We need the lower half of an outdoor robot's body; everything hangs on it. Datum: floor under the middle, y to the tail, z up, mm.

The cover, 666×400 with corners cut 100×91 and a recess 80 wide from the nose back to y −212, seals at z 242; M5 screws at (±158,±261), (±186,±116), (0,319), (±48.5,−323). Four wheel drives slide in from the sides: axes y −160 and 170, z 134; 90 flange on x ±182, 62 spigot, four M6 on 78 at 45°. Battery 220×130×74 at y 5; its strap's M4 screws at (±30,−77/87,104). Tray on M4 screws at (±160,−85/95,180). Docking bracket 152×45 on y −333, M4 at x ±70, z 222, 3 mm dowels at x ±70, z 200; its contacts, switches and board reach in through 122×35, middle z 212.5. Rear panel 137×82, middle z 173, sunk at least 15 into the tail face, y 333; M3 at x ±28, z 139 and x ±62, z 208. Radio plate 78×116, middle y −271, top z 242; its M3 at (±25,−286/−240), the radio's at (±31,−307/−247), cables through 22×48, middle y −272. A water-repellent vent membrane 86×50 sticks inside each side wall, middle y 7, z 207.

Each wheel brings 160 N upward and 130 N sideways. Rain and wet grass; 60 clear below. 100 a year.

So many posts and seats at different heights suit one casting: A356, sand cast, then milled on its rim, nose pad, rear frame, drive seats and posts. The wall is 5.5, and the sides have 4° of draft.

- Each drive seat is sunk 92 wide, so its boss is 103 across and keeps a full wall round it. The boss gives the M6 screws 10 mm of thread.
- That boss is far thicker than the wall, so a rib 20 wide and 18 thick runs from it to the rim and feeds it as it freezes.
- The belly is at 85. Four hollow skids reach down to 70, each with a 5.5 drain for water that seeps in.
- The radio plate is let into a 10 mm bridge; a pillar props its far end against the gasket's load.
- A groove 2.4 x 1.6 in the milled rim takes a 2 mm cord, squeezed by a fifth.
- The rear pocket is cored 24 deep, with a 5 mm ledge for the panel.

The model, in FreeCAD:

```python
"""Tub. Sand cast and painted blue; the band, the nose pad, the rear frame, the drive seats and the posts' tops are milled, and masked from the paint."""

import math
import FreeCAD as App
import Part
from FreeCAD import Vector

TYRE_D = 268
WHEELBASE = 330
FRONT_AXLE = -160
REAR_AXLE = FRONT_AXLE + WHEELBASE
AXLE_Z = TYRE_D / 2
WHEELS = {"front left": (1, FRONT_AXLE), "front right": (-1, FRONT_AXLE), "rear left": (1, REAR_AXLE), "rear right": (-1, REAR_AXLE)}
HALF_L, HALF_W = 333, 200
END_HALF, SIDE_HALF = 100, 242  # half of the straight end, half of the straight side
CORNER_ANGLE = math.degrees(math.atan2(HALF_L - SIDE_HALF, HALF_W - END_HALF))
BAND_R = 10
JOINT_Z, BAND_Z = 242, 230  # the tub's flange: its face, its underside
TUB_INSET, TUB_CORNER_R, TUB_EDGE_R = 5, 30, 8
TUB_DRAFT, QUARTER_DRAFT, TAIL_DRAFT = 4, 2.5, 1.5  # sides and nose, rear corners, tail
TUB_WALL = 5.5
BELLY_Z = 85
FLOOR_Z = BELLY_Z + TUB_WALL
CHIN_Z, CHIN_ANGLE = 190, 37  # the nose slopes back from the bracket's lower edge
TAIL_Y, TAIL_ANGLE = 270, 15  # the belly rises toward the tail
SKID_X, SKID_W, SKID_Z = 170, 27, 70
SKIDS = [(-137, 100), (170, 140)]  # middle and length
DRAINS, DRAIN_D = [(s * SKID_X, y) for s in (1, -1) for y in (-115, 215)], 5.5  # each hollow skid is a sump
SEAT_X, SEAT_D, SEAT_BORE, SEAT_BACK = 182, 92, 62, 172  # cartridge seat, H7: its face, its bore, the boss's inner face
SEAT_PCD, SEAT_BOSS_D, SEAT_BOSS_CHAMFER = 78, SEAT_D + 2 * TUB_WALL, 7.5  # the boss carries a full wall round the sunk seat
FEED_RIB_W, FEED_RIB_T, FEED_RIB_R = 20, 18, 4  # it feeds a cartridge boss as the casting freezes; its thickness counts the wall
VENT_D, VENT_DEEP = 3, 16
VENTS = [(y, 224) for y in (-27, -10, 7, 24, 41)] + [(y, 207) for y in (-27, -10, 7)] + [(7, 190)]
NOSE_PAD_W, NOSE_PAD_T = 170, 15
NOSE_WINDOW_W, NOSE_WINDOW_H = 122, 35
SHELF_W, SHELF_END, SHELF_Z = 112, -200, 232  # bridge under the nose recess
PILLAR_Y, PILLAR_D = SHELF_END - 8, 14  # it props the bridge's far end against the gasket's load
FRAME_TOP_W, FRAME_BOTTOM_W, FRAME_Z, FRAME_FLARE = 172, 158, 122, 35  # raised frame round the rear pocket
POCKET_W, POCKET_H, POCKET_DEEP, POCKET_R, POCKET_Z = 140, 85, 24, 5, 173  # cored and not milled, since the tub is too long to stand under the spindle
POCKET_WALL, POCKET_LEDGE = 7, 5
GASKET_INSET = 3.5
GROOVE_W = 2.4
GROOVE_DEEP = 1.6
BAY_Y = 5  # middle of battery and tray
TRAY_Z, POST_D, POST_TAPPED, COVER_THREAD = 180, 13, 9.5, 10
TRAY_POSTS = [(x, BAY_Y + y) for x in (-160, 160) for y in (-90, 90)]
STRAP_Z, STRAP_BAR_Z = 104, 102
STRAP_POSTS = [(x, BAY_Y + y) for x in (-30, 30) for y in (-82, 82)]
NOTCH_W = 80
NOTCH_END = -212
SCREW_INSET = 14
NOSE_SCREW, SIDE_SCREW_Y = (48.5, -323), 116


def on_corner(along, inset, sx, sy):
    """A place on a cut corner, measured from the body's end, and the way that the corner faces."""
    a = math.radians(CORNER_ANGLE)
    x, y = END_HALF + along * math.cos(a) - inset * math.sin(a), HALF_L - along * math.sin(a) - inset * math.cos(a)
    return sx * x, sy * y, math.degrees(math.atan2(sy * math.cos(a), sx * math.sin(a)))


NICHES = [*[on_corner(91, SCREW_INSET, sx, sy) for sx in (1, -1) for sy in (-1, 1)],
          *[(s * (HALF_W - SCREW_INSET), y, 90 - s * 90) for s in (1, -1) for y in (-SIDE_SCREW_Y, SIDE_SCREW_Y)], (0, HALF_L - SCREW_INSET, 90)]
COVER_SCREWS = [(x, y) for x, y, _ in NICHES] + [(s * NOSE_SCREW[0], NOSE_SCREW[1]) for s in (1, -1)]
PITCH = {3: 0.5, 4: 0.7, 5: 0.8, 6: 1}
NOSE_H = 45
NOSE_Z = CHIN_Z + NOSE_H / 2
WINDOW_Z = 222
NOSE_BOLT_X, DOWEL_Z = 70, 200
DOWEL_SLIP = 3.1
DOWEL_DEEP = 6
PLATE_W, PLATE_L, PLATE_T, PLATE_Y = 78, 116, 3.04, -271
OBLONG_W, OBLONG_L, OBLONG_R, OBLONG_Y = 22, 48, 6, -272
OBLONG_SEAL = 3.5  # from the hole's edge to the middle of its seal's groove
PLATE_SCREWS = [(x, y) for x in (-25, 25) for y in (-286, -240)]
RADIO_Y = -277
RADIO_SCREWS = [(x, RADIO_Y + y) for x in (-31, 31) for y in (-30, 30)]
PANEL_SCREWS = [(-28, -34), (28, -34), (-62, 35), (62, 35)]
FRONT = App.Placement(Vector(0, -HALF_L, 0), App.Rotation(Vector(1, 0, 0), Vector(0, 0, 1), Vector(0, -1, 0)))  # on the nose pad: x to the robot's left, y up
REAR = App.Placement(Vector(0, HALF_L, POCKET_Z), App.Rotation(Vector(-1, 0, 0), Vector(0, 0, 1), Vector(0, 1, 0)))  # on the rear frame: u, v


def facing(x, y, heading, z=0):
    """An upright plane through x, y, z that looks along the heading; its own y points up."""
    a = math.radians(heading)
    turn = App.Rotation(Vector(-math.sin(a), math.cos(a), 0), Vector(0, 0, 1), Vector(math.cos(a), math.sin(a), 0))
    return App.Placement(Vector(x, y, z), turn)


def seat(side, y):
    """The face of a cartridge's seat, looking outward."""
    return facing(side * SEAT_X, y, 90 - side * 90, AXLE_Z)


def ring_of(pcd, start=45):
    """Four places on a bolt circle."""
    return [(pcd / 2 * math.cos(math.radians(a)), pcd / 2 * math.sin(math.radians(a))) for a in range(start, start + 360, 90)]


def placed(shape, place):
    """A copy of a shape, moved from the origin to a placement."""
    return shape.transformed(place.toMatrix())


def moved_out(corners, amounts):
    """A counterclockwise polygon's corners after each side has moved out by its own amount."""
    sides = []
    for (x, y), (next_x, next_y), amount in zip(corners, corners[1:] + corners[:1], amounts):
        length = math.hypot(next_x - x, next_y - y)
        a, b = (next_y - y) / length, (x - next_x) / length
        sides.append((a, b, a * x + b * y + amount))
    moved = []
    for (a, b, c), (d, e, f) in zip(sides[-1:] + sides[:-1], sides):
        det = a * e - b * d
        moved.append(((c * e - b * f) / det, (a * f - c * d) / det))
    return moved


def loop(corners, radii=0, grow=0, z=0):
    """A level wire round counterclockwise corners, rounded by one radius or by a list of them, then grown."""
    count = len(corners)
    if not isinstance(radii, list):
        radii = [radii] * count
    points = [Vector(x, y, z) for x, y in moved_out(corners, [grow] * count)]
    turns = []
    for i, radius in enumerate(radii):
        corner = points[i]
        if not radius:
            turns.append((corner, None, corner))
            continue
        before = (corner - points[i - 1]).normalize()
        after = (points[(i + 1) % count] - corner).normalize()
        radius += grow if before.cross(after).z > 0 else -grow
        half = before.getAngle(after) / 2
        reach = radius * math.tan(half)
        middle = corner + (after - before).normalize() * (radius / math.cos(half) - radius)
        turns.append((corner - before * reach, middle, corner + after * reach))
    edges = []
    for i, (start, middle, end) in enumerate(turns):
        if middle is not None:
            edges.append(Part.Arc(start, middle, end).toShape())
        edges.append(Part.LineSegment(end, turns[(i + 1) % count][0]).toShape())
    return Part.Wire(edges)


def rectangle(w, h, x=0, y=0):
    """The corners of a rectangle round x, y."""
    return [(x - w / 2, y - h / 2), (x + w / 2, y - h / 2), (x + w / 2, y + h / 2), (x - w / 2, y + h / 2)]


def prism(wire, amount):
    """A level wire's inside, extruded along z."""
    return Part.Face(wire).extrude(Vector(0, 0, amount))


def tapered(corners, radii, z, amount, taper):
    """A prism from z that narrows by the taper."""
    shrink = abs(amount) * math.tan(math.radians(taper))
    return Part.makeLoft([loop(corners, radii, 0, z), loop(corners, radii, -shrink, z + amount)], True, True)


def drilling(d, deep, x=0, y=0, z=0):
    """A round hole's room, down from x, y, z."""
    return Part.makeCylinder(d / 2, deep, Vector(x, y, z - deep))


def tapped(m, deep):
    """The room of a tapped hole below z = 0: its thread, at the major diameter, and the tap drill's end under it."""
    core = (m - PITCH[m]) / 2
    drilled = deep + 3 * PITCH[m]
    tip = core * math.tan(math.radians(20))
    return drilling(m, deep).multiFuse([
        Part.makeCylinder(core, drilled - deep, Vector(0, 0, -drilled)),
        Part.makeCone(0, core, tip, Vector(0, 0, -drilled - tip))])


def outline(inset=0, notch=False):
    """The corners of the body's outline, moved in by inset; with the nose recess, if asked."""
    half = [(END_HALF, -HALF_L), (HALF_W, -SIDE_HALF), (HALF_W, SIDE_HALF), (END_HALF, HALF_L)]
    recess = [(-NOTCH_W / 2, -HALF_L), (-NOTCH_W / 2, NOTCH_END), (NOTCH_W / 2, NOTCH_END), (NOTCH_W / 2, -HALF_L)] if notch else []
    corners = half + [(-x, y) for x, y in reversed(half)] + recess
    return moved_out(corners, [-inset] * len(corners))


def hull(wall=0):
    """The tub's drafted body with its sloping chin and tail; with a wall, the room inside it."""
    top = JOINT_Z if wall else BAND_Z
    drafts = [TUB_DRAFT, TUB_DRAFT, QUARTER_DRAFT, TAIL_DRAFT, QUARTER_DRAFT, TUB_DRAFT, TUB_DRAFT, TUB_DRAFT]
    low, high = [[Vector(x, y, z) for x, y in moved_out(outline(TUB_INSET + wall), [(z - BAND_Z) * math.tan(math.radians(a)) for a in drafts])]
                 for z in (BELLY_Z + wall, top)]
    faces = [Part.Face(Part.makePolygon([low[i - 1], low[i], high[i], high[i - 1], low[i - 1]])) for i in range(len(low))]
    faces += [Part.Face(Part.makePolygon(points + points[:1])) for points in (low, high)]
    body = Part.Solid(Part.Shell(faces))
    body = body.makeFillet(TUB_CORNER_R - wall, [e for e in body.Edges if e.BoundBox.ZLength > 1])
    for y, z, angle in ((-HALF_L, CHIN_Z, -CHIN_ANGLE), (TAIL_Y, BELLY_Z, TAIL_ANGLE)):
        below = Part.makeBox(2000, 2000, 500, Vector(-1000, -1000, wall - 500))
        body = body.cut(placed(below, App.Placement(Vector(0, y, z), App.Rotation(Vector(1, 0, 0), angle))))
    under = [f for f in body.Faces if abs(f.normalAt(0, 0).z) > 0.5 and f.CenterOfMass.z < CHIN_Z]
    return body.makeFillet(TUB_EDGE_R - wall, Part.Compound(under).Edges)


def nose_pad():
    """The face that takes the docking head."""
    corners = [(2 - NOSE_PAD_W / 2, CHIN_Z), (NOSE_PAD_W / 2 - 2, CHIN_Z), (NOSE_PAD_W / 2, BAND_Z), (-NOSE_PAD_W / 2, BAND_Z)]
    return loop(corners, [4, 4, 0, 0])


def rear_frame():
    """The raised frame round the rear pocket, in the panel's u and v."""
    top, bottom = BAND_Z - POCKET_Z, FRAME_Z - POCKET_Z
    corners = [(-FRAME_BOTTOM_W / 2, bottom), (FRAME_BOTTOM_W / 2, bottom), (FRAME_TOP_W / 2, top), (-FRAME_TOP_W / 2, top)]
    return tapered(corners, [POCKET_R, POCKET_R, 0, 0], 0, -14, -FRAME_FLARE)


def rear_window():
    """The opening behind the rear panel: a ledge all round, with one broad lug for the two lower screws and a slanted corner for each upper one."""
    w, h = POCKET_W / 2 - POCKET_LEDGE, POCKET_H / 2 - POCKET_LEDGE
    (lug_u, lug_v), (corner_u, corner_v) = PANEL_SCREWS[1], PANEL_SCREWS[3]
    half = [(lug_u + 6, lug_v + 4), (lug_u + 6, -h), (w, -h), (w, corner_v - 13), (corner_u - 12, h)]
    return loop(half + [(-u, v) for u, v in reversed(half)], 3.5, z=-POCKET_DEEP)


def tub_outside():
    """The tub's outer form: hull, band, nose pad, rear frame and four skids."""
    band = prism(loop(outline(), BAND_R, z=BAND_Z), JOINT_Z - BAND_Z)
    tub = hull().fuse(band).removeSplitter()
    underside = [f for f in tub.Faces if len(f.Wires) == 2][0]
    tub = tub.makeFillet(3, min(underside.Wires, key=lambda w: w.Length).Edges)
    tub = tub.fuse(placed(prism(nose_pad(), -NOSE_PAD_T), FRONT)).removeSplitter()
    tub = tub.fuse(placed(rear_frame(), REAR)).removeSplitter()
    skids = []
    for y, length in SKIDS:
        skid = tapered(rectangle(SKID_W, length), 10, FLOOR_Z, SKID_Z - FLOOR_Z, TUB_DRAFT)
        skid = skid.makeFillet(6, [e for e in skid.Edges if e.BoundBox.ZMax < SKID_Z + 0.1])
        skids += [skid.translated(Vector(x, y, 0)) for x in (SKID_X, -SKID_X)]
    return tub.multiFuse(skids).removeSplitter()


def feed_rib(side, y):
    """A rib up the side wall, from a cartridge boss to the nearest cover screw's boss."""
    foot, head = [Vector(side * (HALF_W - TUB_INSET + (z - BAND_Z) * math.tan(math.radians(TUB_DRAFT))), along, z)
                  for along, z in ((y, AXLE_Z), (math.copysign(SIDE_SCREW_Y, y), (BAND_Z + JOINT_Z) / 2))]
    run = head - foot
    inward = run.cross(Vector(0, side, 0))
    root = TUB_WALL - 0.3  # in the wall
    half = [(0, -FEED_RIB_W), (root, -FEED_RIB_W), (root, -FEED_RIB_W / 2), (FEED_RIB_T, -FEED_RIB_W / 2)]
    section = loop(half + [(u, -v) for u, v in reversed(half)], [0, 0] + [FEED_RIB_R] * 4 + [0, 0], z=SEAT_PCD / 2)
    return placed(prism(section, run.Length), App.Placement(foot, App.Rotation(inward, run.cross(inward), run)))


def tub_room():
    """The room inside the tub, round its bosses, posts and ribs."""
    room = hull(TUB_WALL)
    hollows = []
    for y, length in SKIDS:  # the skids are hollow
        for x in (SKID_X, -SKID_X):
            hollows.append(tapered(rectangle(SKID_W - 2 * TUB_WALL, length - 2 * TUB_WALL, x, y), 5,
                                   FLOOR_Z + 4, SKID_Z + TUB_WALL - FLOOR_Z - 4, TUB_DRAFT))
    room = room.multiFuse(hollows).removeSplitter()
    r = SEAT_BOSS_D / 2
    boss = Part.makeCone(r - SEAT_BOSS_CHAMFER, r, SEAT_BOSS_CHAMFER)
    boss = boss.fuse(Part.makeCylinder(r, 25 - SEAT_BOSS_CHAMFER, Vector(0, 0, SEAT_BOSS_CHAMFER)))
    foot = Part.makeBox(30, AXLE_Z - SKID_Z, 25, Vector(-15, SKID_Z - AXLE_Z, 0))
    for side, y in WHEELS.values():  # cartridge bosses, each on a foot in its skid
        back = facing(side * SEAT_BACK, y, 90 - side * 90, AXLE_Z)
        room = room.cut(placed(boss, back)).cut(placed(foot, back))
        room = room.cut(feed_rib(side, y))
    box = loop(rectangle(POCKET_W + 2 * POCKET_WALL, POCKET_H + 2 * POCKET_WALL), POCKET_R + 4)  # box behind the rear panel
    room = room.cut(placed(prism(box, -POCKET_DEEP - POCKET_WALL), REAR))
    shelf_l = HALF_L + SHELF_END + 15
    shelf = loop(rectangle(SHELF_W, shelf_l, 0, SHELF_END - shelf_l / 2), 12, z=SHELF_Z)  # bridge under the nose recess
    room = room.cut(prism(shelf, JOINT_Z - SHELF_Z))
    room = room.cut(Part.makeCone(PILLAR_D / 2 - 2, PILLAR_D / 2, SHELF_Z - FLOOR_Z, Vector(0, PILLAR_Y, FLOOR_Z)))
    slot = Part.Wire([  # bosses for the cover's screws
        Part.LineSegment(Vector(0, -7, JOINT_Z), Vector(12, -7, JOINT_Z)).toShape(),
        Part.Arc(Vector(12, -7, JOINT_Z), Vector(19, 0, JOINT_Z), Vector(12, 7, JOINT_Z)).toShape(),
        Part.LineSegment(Vector(12, 7, JOINT_Z), Vector(0, 7, JOINT_Z)).toShape(),
        Part.Arc(Vector(0, 7, JOINT_Z), Vector(-7, 0, JOINT_Z), Vector(0, -7, JOINT_Z)).toShape()])
    niche = prism(slot, -20)
    room = room.cut([placed(niche, App.Placement(Vector(x, y, 0), App.Rotation(Vector(0, 0, 1), heading))) for x, y, heading in NICHES])
    for places, top in ((TRAY_POSTS, TRAY_Z), (STRAP_POSTS, STRAP_Z)):
        room = room.cut([Part.makeCone(POST_D / 2 + (top - FLOOR_Z) / 50, POST_D / 2, top - FLOOR_Z, Vector(x, y, FLOOR_Z)) for x, y in places])
    # a bar joins each pair of strap posts
    room = room.cut([tapered(rectangle(2 * STRAP_POSTS[-1][0], POST_D - 1, 0, y), 0, FLOOR_Z, STRAP_BAR_Z - FLOOR_Z, 2)
                     for x, y in STRAP_POSTS if x > 0])
    # a web from each tray post to the wall
    return room.cut([tapered(rectangle(40, 6, x + math.copysign(20, x), y), 0, FLOOR_Z - 1, (TRAY_Z - FLOOR_Z) / 2, 1)
                     for x, y in TRAY_POSTS])


def plate_rebate():
    return loop(rectangle(PLATE_W + 0.6, PLATE_L + 0.6, 0, PLATE_Y), 7, z=JOINT_Z)


def oblong(margin=0, z=JOINT_Z):
    """The cable way through the recess plate and the bridge, grown by a margin."""
    return loop(rectangle(OBLONG_W, OBLONG_L, 0, OBLONG_Y), OBLONG_R, margin, z)


def oblong_groove():
    outer, inner = [prism(oblong(OBLONG_SEAL + s * GROOVE_W / 2, JOINT_Z - PLATE_T), -GROOVE_DEEP) for s in (1, -1)]
    return outer.cut(inner)


def nose_window():
    return loop(rectangle(NOSE_WINDOW_W, NOSE_WINDOW_H, 0, NOSE_Z), 4)


def gasket_line(grow=0):
    """The outline that the cord follows, inside the band and round the nose recess."""
    return loop(outline(GASKET_INSET, notch=True), 5, grow, JOINT_Z)


tub = tub_outside().cut(tub_room())
outer, inner = [prism(gasket_line(s * GROOVE_W / 2), -GROOVE_DEEP) for s in (1, -1)]  # gasket groove
tub = tub.cut(outer.cut(inner))
tub = tub.cut(prism(plate_rebate(), -PLATE_T))
tub = tub.cut(prism(oblong(), SHELF_Z - JOINT_Z))
tub = tub.cut(oblong_groove())  # for the seal under the plate
cover_hole = tapped(5, COVER_THREAD)
tub = tub.cut([cover_hole.translated(Vector(x, y, JOINT_Z)) for x, y, _ in NICHES])
for places, m, through_to in ((COVER_SCREWS[len(NICHES):], 5, BAND_Z), (PLATE_SCREWS + RADIO_SCREWS, 3, SHELF_Z)):
    tub = tub.cut([drilling(m, JOINT_Z - through_to, x, y, JOINT_Z) for x, y in places])
post_hole = tapped(4, POST_TAPPED)
tub = tub.cut([post_hole.translated(Vector(x, y, z)) for places, z in ((TRAY_POSTS, TRAY_Z), (STRAP_POSTS, STRAP_Z)) for x, y in places])
for side, y in WHEELS.values():  # cartridge seats
    face = seat(side, y)
    tub = tub.cut(placed(Part.makeCylinder(SEAT_D / 2, 15), face))
    tub = tub.cut(placed(drilling(SEAT_BORE, SEAT_X - SEAT_BACK), face))
    tub = tub.cut(placed(Part.makeCone(SEAT_BORE / 2, SEAT_BORE / 2 + 1, 1, Vector(0, 0, -1)), face))
    tub = tub.cut([placed(drilling(6, SEAT_X - SEAT_BACK, u, v), face) for u, v in ring_of(SEAT_PCD)])
tub = tub.cut([placed(drilling(VENT_D, VENT_DEEP), facing(side * HALF_W, y, 90 - side * 90, z)) for side in (1, -1) for y, z in VENTS])
tub = tub.cut([Part.makeCylinder(DRAIN_D / 2, TUB_WALL, Vector(x, y, SKID_Z)) for x, y in DRAINS])
tub = tub.cut(placed(prism(nose_window(), -NOSE_PAD_T), FRONT))  # nose
for x in (NOSE_BOLT_X, -NOSE_BOLT_X):
    tub = tub.cut(placed(drilling(4, NOSE_PAD_T, x, WINDOW_Z), FRONT))
    tub = tub.cut(placed(drilling(DOWEL_SLIP, DOWEL_DEEP, x, DOWEL_Z), FRONT))
tub = tub.cut(placed(prism(loop(rectangle(POCKET_W, POCKET_H), POCKET_R), -POCKET_DEEP), REAR))  # rear pocket
tub = tub.cut(placed(prism(rear_window(), -POCKET_WALL), REAR))
tub = tub.cut([placed(drilling(3, POCKET_WALL, u, v, -POCKET_DEEP), REAR) for u, v in PANEL_SCREWS])

result = tub.removeSplitter()
Part.show(result)
```
